Please design the nose cover of a warehouse robot. Positions are from the turning centre on the floor; x is sideways.

It screws to steel tabs with M5 threads: at x ±199, 60 high, on a 648 mm radius; and at x ±484, 421 forward, 54 high, facing nearly sideways. A bumper lies below 44 mm height and reaches 662 mm out; it must be hit first. Above, the top cover's edge arches from 205 mm at the middle to 187 at x ±472. Lights fill the corners above 181 mm; their inner ends lean from x ±279 at the foot to ±265 at the top. The side seams are 410 forward and lean 10 degrees. The flanks run on flush across them: 380 forward they stand at x ±495, 44 high, and ±482, 205 high; 475 forward at ±480, 44 high, and ±457, 194 high.

A camera surround, 103 × 86 mm, sits centred 97 high, with 2.9 mm tapping screws at x ±62, 635 forward. At 36 degrees to the right, as one faces the nose (+x), go a stop button (22.3 mm hole, 121 high, head 19 mm proud) and three 19 mm buttons, 84 high, 30.5 apart. They mustn't be knocked by passing objects. 500 a year.

Curves, pockets and screw bosses in one skin point to injection-moulded ABS, coloured through so that scratches don't show a second colour. The wall is 3 mm. The middle field has a 651 mm radius, so its back lies straight on the nose tabs. At the corners, pads fill the gap to the tabs.

Two cheeks stand 4 mm proud, at 655 mm, still 7 mm behind the bumper's face. The controls sit in the right one. The stop button's pocket has its floor at 632 mm, so the 19 mm head ends 4 mm inside the cheek: easy to hit with a hand, hard to knock. The small buttons have a shallower recess at 648 mm.

The pockets face 36 degrees sideways, but the mould opens forward. Their outer walls therefore lean outward, which spares these walls a slide. Behind, the pocket walls blend in with 1.5 mm radii. Two drafted bosses take the camera surround's screws. Edges stop 0.3 mm short of each seam.

The model, in build123d:

```python
"""Front panel."""

import functools
import math
from build123d import *

def sin(angle):
    return math.sin(math.radians(angle))


def cos(angle):
    return math.cos(math.radians(angle))


def tan(angle):
    return math.tan(math.radians(angle))


def polar(radius, angle, centre=(0, 0)):
    return centre[0] + radius * cos(angle), centre[1] + radius * sin(angle)


CHEEK_R, PANEL_R = 655, 651                  # raised cheeks and the sunk field of an end panel
PANEL_WALL = 3
SEAM = 0.3                                   # half of the gap between two covers
COVER_Z = 44.5
HULL_FOOT = 44
HULL_ROWS = [                                # y, crown, shoulder x and z, flank top x and z, flank foot x
    (95, 248, 475, 229.5, 497, 213, 499),
    (0, 248.5, 480, 230, 497, 213, 499),
    (-95, 248, 475, 229.5, 497, 213, 499),
    (-190, 245.5, 460, 227.5, 497, 213, 499),
    (-285, 242, 436, 224.5, 495, 212, 499),
    (-380, 237, 405, 220, 482, 205, 495),
    (-475, 231, 372, 214.5, 457, 194, 480),
    (-570, 223, 332, 208.5, 420, 179, 452),
    (-665, 214, 288, 201, 372, 160, 412)]
ARCH_CROWN, ARCH_END = 205, (472, 186.5)     # the top cover's arched lower edge
SEAM_Y, SEAM_LEAN = -410, 10                 # where panel and shell meet on the flank
STEP_TOP = [(219, 50, 18), (285, 162, 22)]   # x, z, radius of the corners of the bevel round a cheek
STEP_FOOT = [(226, 45.5, 24), (294, 155, 15)]
PANEL_SCREW_X, PANEL_SCREW_Z, FLANK_SCREW_Z = 200, 60, 54
SKIRT_SCREWS_Y, CORNER_SCREW_Y = (-130, -290), -421
CONTROL_ANGLE = 36
STOP_FLOOR_R, BUTTON_FLOOR_R, MOUTH_R = 632, 648, 658
STOP_FLOOR = [(336, 101), (402, 101), (398, 140.5), (358, 140.5)]          # corners as x, z
STOP_MOUTH = [(333, 99.5), (433, 99.5), (427, 142), (355, 142)]
STOP_CREASE_R, STOP_CREASE = 640, [(335, 100.5), (416, 100.5), (410, 141), (357, 141)]      # the pocket's outer wall breaks here
BUTTON_FLOOR = [(294, 58.5), (433, 58.5), (427, 103), (294, 99)]           # toward the nose it runs out into the cheek
BUTTON_MOUTH = [(292, 57.5), (441, 57.5), (434, 104), (292, 100)]
POCKET_CORNER, POCKET_COVE = 5, 1
STOP_Z, STOP_HOLE = 121, 22.3                # 22 mm control unit, IEC 60947-5-1
BUTTON_Z, BUTTON_PITCH, BUTTON_HOLE = 84, 30.5, 19.2
LENS_Z, LENS_X, LENS_SLANT, LENS_CORNER = 181, 279, 52, 20
FUNNEL_Z, FUNNEL, FUNNEL_CORNER, FUNNEL_BOW = 97, (103, 86), 6, 1
FUNNEL_EAR_X = 62
FUNNEL_EAR_Y = -635
BOSS_D, PILOT_D = 7, 2.3                                         # for ST2.9 screws
ISOLATOR_X, ISOLATOR_HOLE = 92, 62                               # a round window that only the rear version has (front = False)
RAIL_R = PANEL_R - PANEL_WALL
RAIL_X = 495.5
RAIL_END = -100
RAIL_PLAN = [(RAIL_R, 47, 8), (12, 82, None), (250, 90, 0)]
LOW = (Align.CENTER, Align.CENTER, Align.MIN)


def prism(points, plane, reach=800):
    """A polygon drawn on a plane, run through to both sides of it."""
    with BuildPart() as body:
        with BuildSketch(plane):
            with BuildLine():
                Polyline(*points, close=True)
            make_face()
        extrude(amount=reach, both=True)
    return body.part


def plan_runs(plan, half_width, end_y):
    """An outline's right half as (radius, start point, heading, heading reached, straight run); the open runs are worked out."""
    def walk(free):
        point, heading, runs = (0, -plan[0][0]), 0, []
        for radius, reached, straight in plan:
            straight = free if straight is None else straight
            runs.append([radius, point, heading, reached, straight])
            centre = polar(radius, heading + 90, point)
            point, heading = polar(straight, reached, polar(radius, reached - 90, centre)), reached
        return runs, point
    slant = next(reached for _, reached, straight in plan if straight is None)
    runs, end = walk((half_width - walk(0)[1][0]) / cos(slant))
    runs[-1][4] = end_y - end[1]
    return runs


def radial(angle, radius, z):
    """The plane that looks outward at an angle to the right of the nose; its y is up."""
    return Plane((radius * sin(angle), -radius * cos(angle), z), x_dir=(cos(angle), sin(angle), 0), z_dir=(sin(angle), -cos(angle), 0))


def rail_tabs():
    """Planes on the rail's outer face where the covers are screwed on: two at the nose, two at the corners, four on the flanks."""
    _, point, heading, reached, _ = plan_runs(RAIL_PLAN, RAIL_X, RAIL_END)[2]
    corner_x = point[0] + (CORNER_SCREW_Y - point[1]) / tan(heading)
    nose = math.degrees(math.asin(PANEL_SCREW_X / PANEL_R))
    return ([radial(side * nose, RAIL_R, PANEL_SCREW_Z) for side in (-1, 1)]
            + [Plane((side * corner_x, CORNER_SCREW_Y, FLANK_SCREW_Z), x_dir=(cos(heading), side * sin(heading), 0), z_dir=(side * sin(heading), -cos(heading), 0)) for side in (-1, 1)]
            + [Plane((side * RAIL_X, y, FLANK_SCREW_Z), x_dir=(0, side, 0), z_dir=(side, 0, 0)) for side in (-1, 1) for y in SKIRT_SCREWS_Y])


RAIL_TABS = rail_tabs()
TAB_GRIPS = [PANEL_WALL] * 2 + [4.2] * 2 + [3] * 4     # from the rail to the seat of each screw's head


@functools.cache
def hull(inset=0):
    """Crown, shoulder and flanks of the front half, lofted along y."""
    sections = []
    for y, crown, xu, zu, xl, zl, xf in HULL_ROWS:
        slope = math.degrees(math.atan2(zu - zl, xl - xu))
        foot = xf + (xf - xl) * HULL_FOOT / (zl - HULL_FOOT) - inset
        right = [Vector(xu - inset * tan(slope / 2), y, zu - inset), Vector(xl - inset, y, zl - inset * tan(45 - slope / 2)), Vector(foot, y, -inset)]
        rim = [*right, *(Vector(-p.X, p.Y, p.Z) for p in reversed(right))]
        sections.append(Wire([Edge.make_three_point_arc(rim[-1], (0, y, crown - inset), rim[0]), *(Edge.make_line(a, b) for a, b in zip(rim, rim[1:]))]))
    return Solid.make_loft(sections)


def drum(radius, lean=0, level=0, shift=0):
    """An upright drum about the turning centre; it has that radius at the level, and leans inward above it."""
    plane = Plane((0, -shift, -20), x_dir=(0, 1, 0))
    if not lean:
        return Solid.make_cylinder(radius, 300, plane)
    return Solid.make_cone(radius + (level + 20) * tan(lean), radius - (280 - level) * tan(lean), 300, plane)


def step_points(corners):
    """Points along one edge of the bevel, from the nose outward, as x and z."""
    (x0, z0, r0), (x1, z1, r1) = corners
    slant = math.degrees(math.atan2(z1 - z0, x1 - x0))
    low = [polar(r0, slant * k / 4 - 90, (x0 - r0 * tan(slant / 2), z0 + r0)) for k in range(5)]
    high = [polar(r1, 90 + slant * (1 - k / 4), (x1 + r1 * tan(slant / 2), z1 - r1)) for k in range(5)]
    between = lambda a, b, parts: [(a[0] + (b[0] - a[0]) * f, a[1] + (b[1] - a[1]) * f) for f in parts]
    return [*between((0, z0), low[0], (0, 0.3, 0.6, 0.8, 0.9, 0.95, 0.98)), *low, *between(low[-1], high[0], (0.05, 0.15, 0.35, 0.65, 0.85, 0.95)),
            *high, *between(high[-1], (510, z1), (0.02, 0.05, 0.1, 0.2, 0.4, 0.6, 0.8, 1))]


@functools.cache
def panel_face(inset=0):
    """The end's drum with its two raised cheeks."""
    def wrapped(corners, radius):
        half = [Vector(x, -math.sqrt(radius ** 2 - x ** 2), z) for x, z in step_points(corners)]
        return [*(Vector(-p.X, p.Y, p.Z) for p in half[:0:-1]), *half]
    top, foot = wrapped(STEP_TOP, PANEL_R - inset), wrapped(STEP_FOOT, CHEEK_R - inset)
    along = [0]
    for a, b in zip(top, top[1:]):
        along.append(along[-1] + (b - a).length)
    edges = [Edge.make_spline([p + (q - p) * f for p, q in zip(top, foot)], parameters=along) for f in (-0.2, 1.2)]
    under_bevel = Solid.extrude(Face.make_surface_from_curves(*edges), (0, 0, -220))
    return drum(PANEL_R - inset) + (drum(CHEEK_R - inset) & under_bevel)


def pocket(sections, grow=0):
    """A pocket of the control corner, lofted through (corners, radius); with grow, the outside of its wall."""
    with BuildPart() as body:
        for corners, radius in sections:
            plane = radial(CONTROL_ANGLE, radius, 0)
            with BuildSketch(plane.offset(-grow)) as outline:
                with BuildLine():
                    Polyline(*[((x - plane.origin.X) / cos(CONTROL_ANGLE) + grow * way, z + grow * up)
                               for (x, z), way, up in zip(corners, (-1, 0.6, 0.6, -1), (-1, -1, 1, 1))], close=True)
                make_face()
                fillet(outline.vertices(), POCKET_CORNER + grow)
        loft(ruled=True)
        fillet(body.faces().sort_by(Axis((0, 0, 0), plane.z_dir))[0].edges(), grow or POCKET_COVE)
    return body.part


@functools.cache
def panel_body(front, inset=0):
    """All that lies behind the outer face of an end panel, or behind its inner face."""
    stop = [(STOP_FLOOR, STOP_FLOOR_R), (STOP_CREASE, STOP_CREASE_R), (STOP_MOUTH, MOUTH_R)]
    buttons = [(BUTTON_FLOOR, BUTTON_FLOOR_R), (BUTTON_MOUTH, MOUTH_R)]
    with BuildPart() as body:
        add(panel_face(inset) & hull(inset))
        for sections in (stop, buttons) if front else (stop,):
            add(pocket(sections, inset), mode=Mode.SUBTRACT)
            if inset:                                             # the pocket's wall is blended into the panel's back
                fillet(body.edges(Select.NEW), PANEL_WALL / 2)
        if not inset:
            for tab in RAIL_TABS[2:4]:                            # a flat land for the screw's head, open along the pull
                back = math.copysign(1, tab.origin.X)
                add(prism([(-back * 40, -7), (back * 20, -6), (back * 20, 6), (-back * 40, 7)], tab.offset(TAB_GRIPS[2] + 4), 4), mode=Mode.SUBTRACT)
    return body.part


def under_arch(drop):
    """What lies under the top cover's arched edge."""
    x, z = ARCH_END
    reach = 1.15
    end = ARCH_CROWN - (ARCH_CROWN - z) * reach ** 2 - drop
    with BuildPart() as body:
        with BuildSketch(Plane.XZ):
            with BuildLine():
                ThreePointArc((-x * reach, end), (0, ARCH_CROWN - drop), (x * reach, end))
                Polyline((x * reach, end), (x * reach, -40), (-x * reach, -40), (-x * reach, end))
            make_face()
        extrude(amount=800)
    return body.part


def ahead_of_seam(shift):
    """What lies ahead of the slanted seam on the flanks."""
    y = lambda z: SEAM_Y + shift - (z - HULL_FOOT) * tan(SEAM_LEAN)
    return prism([(y(-60), -60), (y(300), 300), (-900, 300), (-900, -60)], Plane.YZ, 700)


def above(z):
    return Solid.make_box(1600, 1800, 400, Plane((-800, -900, z)))


def lens_window(grow):
    """The right light's outline, run through along y."""
    x, z = LENS_X - grow * tan(LENS_SLANT / 2), LENS_Z - grow
    with BuildPart() as body:
        with BuildSketch(Plane.XZ) as outline:
            Polygon((x, z), (560, z), (560, z + 40), (x - 40 / tan(LENS_SLANT), z + 40), align=None)
            fillet(outline.vertices().group_by(Axis.Y)[0].sort_by(Axis.X)[0], LENS_CORNER + grow)
        extrude(amount=850)
    return body.part


def funnel_window(grow):
    """Its upper and lower edges are bowed."""
    x, z = FUNNEL[0] / 2 + grow, FUNNEL[1] / 2 + grow
    with BuildPart() as body:
        with BuildSketch(Plane.XZ.offset(600).shift_origin((0, -600, FUNNEL_Z))) as outline:
            with BuildLine():
                for side in (-1, 1):
                    ThreePointArc((-x, side * (z - FUNNEL_BOW)), (0, side * z), (x, side * (z - FUNNEL_BOW)))
                    Line((side * x, FUNNEL_BOW - z), (side * x, z - FUNNEL_BOW))
            make_face()
            fillet(outline.vertices(), FUNNEL_CORNER + grow)
        extrude(amount=250, dir=(0, -1, 0))
    return body.part


def boss(plane, length, diameter=BOSS_D):
    """A drafted boss whose end lies on the plane and whose root lies along its z."""
    return Solid.make_cone(diameter / 2, diameter / 2 + length * tan(1), length, plane)


def pilot(plane, depth):
    return Solid.make_cylinder(PILOT_D / 2, depth + 1, plane.offset(-1))


def screw_hole(tab):
    return Solid.make_cylinder(5.5 / 2, 12, tab.offset(-2))


def panel_outline(front):
    """The region that an end panel covers."""
    region = (under_arch(SEAM) & ahead_of_seam(-SEAM) & above(COVER_Z)) - funnel_window(SEAM)
    notch = lens_window(SEAM)
    isolator = Solid.make_cylinder(ISOLATOR_HOLE / 2, 250, Plane((-ISOLATOR_X, -600, FUNNEL_Z), z_dir=(0, -1, 0)))
    return region - notch - notch.mirror(Plane.YZ) if front else region - isolator


FUNNEL_BOSSES = [Plane((side * FUNNEL_EAR_X, FUNNEL_EAR_Y, FUNNEL_Z), z_dir=(0, -1, 0)) for side in (-1, 1)]


@functools.cache
def panel_room(front):
    """The hollow of an end panel, less its pads and bosses."""
    with BuildPart() as room:
        add(panel_body(front, PANEL_WALL))
        for tab in RAIL_TABS[2:4]:                                # pads that bear on the rail
            back = math.copysign(1, tab.origin.X)
            add(prism([(-back * 30, -7), (back * 20, -6), (back * 20, 6), (-back * 30, 7)], tab.offset(6), 6) & ahead_of_seam(0), mode=Mode.SUBTRACT)
        if front:
            for plane in FUNNEL_BOSSES:
                add(boss(plane, 12) - pilot(plane, 9), mode=Mode.SUBTRACT)
    return room.part


def control_holes(front):
    """Plane and diameter of each hole in the control corner."""
    buttons = [(radial(CONTROL_ANGLE, BUTTON_FLOOR_R, BUTTON_Z) * Pos(k * BUTTON_PITCH, 0), BUTTON_HOLE) for k in (-1, 0, 1)]
    return [(radial(CONTROL_ANGLE, STOP_FLOOR_R, STOP_Z), STOP_HOLE), *((Plane(place), d) for place, d in buttons if front)]


front = True

with BuildPart() as panel:
    add(panel_body(front))
    add(panel_outline(front), mode=Mode.INTERSECT)
    add(panel_room(front), mode=Mode.SUBTRACT)
    for plane, diameter in control_holes(front):
        with Locations(plane.offset(-PANEL_WALL - 1)):
            Cylinder(diameter / 2, PANEL_WALL + 2, align=LOW, mode=Mode.SUBTRACT)
    add([screw_hole(tab) for tab in RAIL_TABS[:4]], mode=Mode.SUBTRACT)

result = panel.part
```
